This is the rear half of a drone's camera housing, and the whole camera tilts on it. It goes from level to straight down and must stay where a child leaves it, with about 10 mN m of friction.

Datum: the tilt axis, along x; z toward the lens. The fuselage offers a 4.3 mm round seat on each side, from x 8.7 to 11.8, split lengthwise so that the housing can be laid in. Between the seats it has 17.4 mm, and 6.7 mm round the axis at the rear. Bought O-rings of 2 x 1.5 mm are available for friction.

The front half, 17 x 13 mm outside, meets this one at z 2.6. It has screw bosses for 1.4 x 4 mm screws at x ±5.8, y 0, ending at z 2.2. The camera module's back is at z 2.4. Its flat ribbon leaves at y −3.4 and has a stiff end 12.5 mm wide. Make 200,000 a year.

The seats are split, so plain pins can be moulded on and no axle is needed. Each is 4.1 mm in diameter, 0.2 less than its seat, out to x 9.8. There it steps down to 2 mm and carries an O-ring. Between that step and the seat the ring has 1.15 mm for its 1.5 mm cord, a squeeze of 23 %, which holds the tilt.

The ABS moulding parts through the axis of the pins, so they leave the mould without a slide. Walls are about 1 mm, and the back is rounded to turn within its 6.7 mm.

Two screw wells stand just inside the pins, where they also stiffen the pins' roots. They sink the heads into the housing. Four ribs reach 1.2 mm past the rim to line up the front half. A slot of 13.2 x 1.2 mm passes the ribbon's stiff end.

The model, in build123d:

```python
"""Camera back."""

import math
from functools import cache
from build123d import *

DRAFT = 1.0
CAMERA_WALL = 1
PLAY = 0.2
SMALL_SCREW = (1.4, 4)
SEAT = 1.2
CAMERA_W = 17
CAMERA_R = 6.5
CAMERA_FRONT = 10.5
CAMERA_SPLIT = 2.6
CAMERA_PIN_D = 4.3
CAMERA_PIN_L = 3.1
RING_BORE = 2
RING_X = CAMERA_W / 2 + CAMERA_PIN_L - 0.9
MODULE_Z = 2.4
CAMERA_SCREW = (5.8, 0)
RIBBON_Y = -3.4
RIBBON_SLOT = (13.2, 1.2)
CUT = Mode.SUBTRACT
KEEP = Mode.INTERSECT
SIDES = (1, -1)


def slope(degrees):
    return math.tan(math.radians(degrees))


def both(*spots):
    """Each spot on the left and on the right."""
    return [(side * x, y) for x, y in spots for side in SIDES]


def rounded(corners, legs):
    """A closed outline through the corners; one with a leg is rounded over that length each way."""
    corners, edges, ends = [Vector(c) for c in corners], [], []
    for k, (here, leg) in enumerate(zip(corners, legs)):
        ends.append([here + (other - here).normalized() * leg for other in (corners[k - 1], corners[(k + 1) % len(corners)])])
    for k, (here, leg) in enumerate(zip(corners, legs)):
        edges += [Edge.make_tangent_arc(ends[k][0], here - ends[k][0], ends[k][1])] if leg else []
        edges.append(Edge.make_line(ends[k][1], ends[(k + 1) % len(corners)][0]))
    return Wire(edges)


def grown(outline, by):
    """A counterclockwise polygon with its sides moved outward."""
    result = []
    for a, b, c in zip([outline[-1], *outline], outline, [*outline[1:], outline[0]]):
        m, n = (Vector(q[1] - p[1], p[0] - q[0]).normalized() for p, q in ((a, b), (b, c)))
        moved = Vector(b) + (m + n) * (by / (1 + m.dot(n)))
        result.append((moved.X, moved.Y))
    return result


def prism(outline, root, tip, draft=DRAFT, leg=0):
    """A drafted prism along z: it has the outline at its tip and grows toward its root."""
    if sum(a[0] * b[1] - b[0] * a[1] for a, b in zip(outline, [*outline[1:], outline[0]])) < 0:
        outline = outline[::-1]
    more = abs(root - tip) * slope(draft)
    return Solid.make_loft([rounded([(x, y, z) for x, y in grown(outline, by)], [leg and leg + by] * len(outline)) for z, by in ((root, more), (tip, 0))], ruled=True)


def pad(at, size, root, tip, draft=DRAFT, leg=0):
    """A drafted block about a spot, with that size at its tip."""
    return prism([(at[0] + i * size[0] / 2, at[1] + j * size[1] / 2) for i, j in ((-1, -1), (1, -1), (1, 1), (-1, 1))], root, tip, draft, leg)


def peg(at, d, root, tip, draft=DRAFT):
    """A drafted boss or core pin along z, with diameter d at its tip."""
    plane = Plane((*at, root), x_dir=(1, 0, 0), z_dir=(0, 0, tip - root))
    length = abs(tip - root)
    return Solid.make_cone(d / 2 + length * slope(draft), d / 2, length, plane) if draft else Solid.make_cylinder(d / 2, length, plane)


def slab(low, high, reach=200):
    return Solid.make_box(2 * reach, 2 * reach, high - low, Plane((-reach, -reach, low)))


@cache
def camera_body(wall=0.0):
    """Along z, which is the way the lens looks; the tilt axis is x."""
    def section(z, half, high, leg):
        return rounded([(half - wall, wall - high, z), (half - wall, high - wall, z), (wall - half, high - wall, z), (wall - half, wall - high, z)], [leg - wall] * 4)
    half, r = CAMERA_W / 2, CAMERA_R
    return Solid.make_loft([section(-6 + wall, half - 0.7, 2.4 + 0.6 * wall, 1.6), section(-4.6 + 0.5 * wall, half - 0.25, 4.5 + 0.2 * wall, 2), section(-2.4, half - 0.08, 6, 2.4),
                            section(0, half, r, 2.4), section(CAMERA_SPLIT, half - 0.04, r - 0.04, 2.4), section(CAMERA_FRONT - 0.8 - wall / 2, half - 0.15 - wall / 4, r - 0.15 - wall / 4, 2.4),
                            section(CAMERA_FRONT - wall, half - 0.9 + wall / 2, r - 0.9 + wall / 2, 2)], ruled=True)


def head_wells(spots, outside, seat, screw):
    """Room for a screw's head and its driver, from below."""
    return [peg(at, 1.9 * screw[0] + 0.5, outside, seat) for at in spots]


def shank_holes(spots, seat, screw):
    return [peg(at, screw[0] + 0.2, seat - 0.2, seat + SEAT + 0.2, 0) for at in spots]


def camera_wells():
    return head_wells(both(CAMERA_SCREW), -CAMERA_R - 1, CAMERA_SEAT, SMALL_SCREW)


def camera_room():
    """In the camera's back; it widens toward the rim."""
    return camera_body(CAMERA_WALL) & pad((0, 0), (CAMERA_W - 2 * CAMERA_WALL - 0.3, 2 * CAMERA_R - 2 * CAMERA_WALL - 0.3), CAMERA_SPLIT + 3, -CAMERA_R, 0.6)


def ribbon_slot():
    return pad((0, RIBBON_Y), RIBBON_SLOT, -CAMERA_R - 1, -2, 0)


CAMERA_SEAT = MODULE_Z - PLAY - SEAT

inner_y = CAMERA_R - CAMERA_WALL - 0.12
with BuildPart() as back:
    add(camera_body())
    add(slab(-2 * CAMERA_R, CAMERA_SPLIT), mode=KEEP)
    with BuildSketch(Plane.YZ):
        Circle((CAMERA_PIN_D - PLAY) / 2)
    extrude(amount=RING_X - 0.9, both=True)
    with BuildSketch(Plane.YZ):
        Circle(RING_BORE / 2)
    extrude(amount=CAMERA_W / 2 + CAMERA_PIN_L, both=True)
    add(camera_room(), mode=CUT)
    # Inside: two screw wells, which stiffen the pins' roots, and four ribs that locate the front
    add([pad((x + math.copysign(0.5, x), y), (6, 4.8), -CAMERA_R, CAMERA_SEAT + SEAT, DRAFT, 2.2) & camera_body(CAMERA_WALL / 2) for x, y in both(CAMERA_SCREW)])
    for at in both((3, 1), (3, -1)):
        add(pad((at[0], at[1] * (inner_y - 0.45)), (CAMERA_WALL, 0.9), -CAMERA_R, CAMERA_SPLIT + 1.2, 0.6) & camera_body(CAMERA_WALL / 2))
        add(pad((at[0], at[1] * inner_y), (CAMERA_WALL, 0.9), -CAMERA_R, CAMERA_SPLIT, 0.6) & camera_body(CAMERA_WALL / 2))
    add(camera_wells() + shank_holes(both(CAMERA_SCREW), CAMERA_SEAT, SMALL_SCREW), mode=CUT)
    add(ribbon_slot(), mode=CUT)

result = back.part
```
